An auxiliary switch has to copy the angle of a breaker's main shaft exactly, over its whole 42° swing, or its contacts change too early or too late.

From the main shaft's axis, the switch's axis lies 22 mm forward and 115 mm up. Both have an arm of 45 mm, and the arms stand parallel. The main shaft's arm ends in a pin of 9.96 mm, the switch's arm in a stud of 6 mm. On each, a clip leaves 6 mm of width for the connecting piece.

It carries only the switch's own torque, but starts and stops sharply, 20,000 times. Dry indoor air, no regular oiling. 2,000 a year.

Equal, parallel arms copy an angle exactly if the piece between them is as long as the distance between the two axes. That distance is √(22² + 115²) = 117.1 mm, so those are the hole centres. Any other length would make the switch lead or lag during the swing.

The link is a flat bar of 5 mm S235, which leaves 1 mm of side play in the 6 mm between arm and clip. Both ends are round with a 9 mm radius, joined by straight sides. Round the larger hole that leaves 3.9 mm of metal, ample for a switch's torque.

The holes are 10.2 and 6.2 mm. About 0.2 mm of play lets the link run dry on pin and stud without binding, and shifts the switch by only a fraction of a degree on a 45 mm arm.

Laser cutting makes outline and holes in one pass. Tumbling rounds the edges, and zinc plating protects them.

CAD program (FreeCAD, mm):

```python
"""Switch link, laid along y, with the origin in the middle of the larger hole.

MAIN and AUX are the places (rearward, up) of the main shaft's and the switch's axes in the breaker; only the distance between them counts here.
"""

import math

import FreeCAD as App
import Part
from FreeCAD import Vector

MAIN = (157, 170)
AUX = (135, 285)
LINK_PIN_D = 10
PLATE_T = 5
STUD_D = 6


def blade(length, r):
    """Two round ends joined by their tangents."""
    x = -PLATE_T / 2
    p, q = Vector(x, 0, r), Vector(x, 0, -r)
    s, t = Vector(x, length, -r), Vector(x, length, r)
    outline = Part.Wire([
        Part.Arc(p, Vector(x, -r, 0), q).toShape(),
        Part.LineSegment(q, s).toShape(),
        Part.Arc(s, Vector(x, length + r, 0), t).toShape(),
        Part.LineSegment(t, p).toShape(),
    ])
    return Part.Face(outline).extrude(Vector(PLATE_T, 0, 0))


def hole(d, y):
    return Part.makeCylinder(d / 2, PLATE_T + 2, Vector(-PLATE_T / 2 - 1, y, 0), Vector(1, 0, 0))


length = math.dist(MAIN, AUX)
r = 9
first = LINK_PIN_D + 0.2
second = STUD_D + 0.2

result = blade(length, r).cut(hole(first, 0)).cut(hole(second, length))
Part.show(result)
```
